A hand pulls a 32 A industrial plug out of its socket by this hollow part, which also covers the terminals and carries the cord's seal; 20,000 a year, outdoors, with 1.5 m drops. Measured back from the foot of the plug's shroud, it meets a flange at 2 mm and an M54 × 2 male thread from there to 13 mm, followed to 17 mm by a skirt 51.6 mm across with notches 3.6 mm wide, in which a 2.2 mm screw at 15.2 mm must lock it. It clears terminals within a radius of 20 mm back to 30 mm and a cord clamp within 18.7 mm back to 75 mm; at the rear an M42 × 2 nut, its floor at 122.5 mm, presses the 3.2 mm thick, 27 mm wide flange of a rubber sleeve, 18 mm across, that surrounds the 13.5 mm cord.

A plug in a tight socket needs a shape that the hand can't slip off. The body starts at 60 mm across, narrows to a 43 mm waist 78 mm back, and flares again to 60 mm behind the fingers. The inside follows, which keeps the wall near 3 mm along the waist and clears the cord clamp. I mould it in flame-retardant nylon without glass, for toughness in drops.

The front has the M54 × 2 thread inside, which runs on to 18 mm, past the skirt. A small boss on the outside, 15.2 mm back, guides the lock screw into the skirt's notches.

At the rear, 13 mm of M42 × 2 thread takes the nut. A spout with a 20 mm bore goes on to 120 mm and houses the rubber sleeve. That leaves 2.5 mm under the nut's floor for the 3.2 mm flange, a squeeze of a fifth. Both threads are to come from unscrewing tools, and two jaws form the waist. The front core has to come out through the thread's crests, which let only 51.8 mm pass. With a wall of 3.1 mm behind the thread, the core would be 53.8 mm across there, 2 mm too wide to unscrew. So the smooth inside starts at 51.6 mm where the thread ends, and only narrows from there on; the wall is 4.2 mm at that place and 4.4 mm at most from there to the waist. The lock screw's hole crosses the thread, and a pin in the jaw must stop at the core, so a drill opens the hole's last 1.1 mm after moulding.

CAD program (build123d, mm):

```python
"""Plug body."""

from math import radians, tan
from build123d import *

DRAFT = 1
CABLE_D = 13.5
PILOT_D = 2.3
BODY_M = 54
NUT_M = 42
BODY_Z = -2
LOCK_Z = -15.2
LOCK_R = 32.8
SKIRT_Z = -17
WAIST = [(30, -28), (28.5, -41), (25.2, -56), (22, -70), (21.4, -78), (24, -85.5), (29, -90)]
NUT_Z = -93
NECK_Z = -106
SPOUT_Z = -120
SPOUT_D = 20
BASE = (Align.CENTER, Align.CENTER, Align.MIN)
CUT = Mode.SUBTRACT


def rounds(places, d, z0, z1, taper=0, mode=Mode.ADD, frame=Pos()):
    """Posts or holes, d across at z0, that narrow toward z1."""
    length = abs(z1 - z0)
    with Locations([frame * Pos(x, y, z0) * Rot(180 * (z1 < z0), 0, 0) for x, y in places]):
        if taper:
            Cone(d / 2, d / 2 - length * tan(radians(taper)), length, align=BASE, mode=mode)
        else:
            Cylinder(d / 2, length, align=BASE, mode=mode)


def pilots(places, z0, z1, d=PILOT_D, frame=Pos()):
    """Holes for tapping screws."""
    rounds(places, d + 0.1, z0, z1, 0.6, CUT, frame)


bore, spout = NUT_M / 2 - 2.6, SPOUT_D / 2
throat = BODY_M / 2 - 1.2  # within the front thread's crests, so that the core unscrews
with BuildPart() as part:
    with BuildSketch(Plane.XZ):
        with BuildLine():
            Spline(WAIST, tangents=[(0, -1), (1, -0.6)])
            ThreePointArc(WAIST[-1], (30, NUT_Z + 1.5), (29, NUT_Z))
            inside = Spline([(throat, SKIRT_Z - 1), (25.6, -28), (25.1, -41), (22.5, -56), (19.4, -70), (bore + 0.2, -80)], tangents=[(-0.015, -1), (-0.02, -1)])
            Polyline((29, NUT_Z), (26, NUT_Z), (25.8, -90.5), (22.5, -87), (NUT_M / 2 + 0.1, -87), (NUT_M / 2, NUT_Z), (NUT_M / 2, NECK_Z),
                     (spout + 2.4, NECK_Z), (spout + 2.2, SPOUT_Z), (spout + 0.1, SPOUT_Z), (spout - 0.1, NECK_Z),
                     (CABLE_D / 2 + 0.5, NECK_Z), (CABLE_D / 2 + 0.5, NECK_Z + 2.6), (bore - 0.1, NECK_Z + 2.6), inside @ 1)
            Polyline(inside @ 0, (BODY_M / 2, SKIRT_Z - 1), (BODY_M / 2, BODY_Z), (WAIST[0][0], BODY_Z), WAIST[0])
        make_face()
    revolve(axis=Axis.Z)
    rounds([(LOCK_Z, 0)], 5.2, BODY_M / 2 + 1, LOCK_R, DRAFT, frame=Plane.ZX.location)  # boss for the lock screw
    pilots([(LOCK_Z, 0)], LOCK_R, throat, 1.7, Plane.ZX.location)  # drilled through the thread after moulding

result = part.part
```
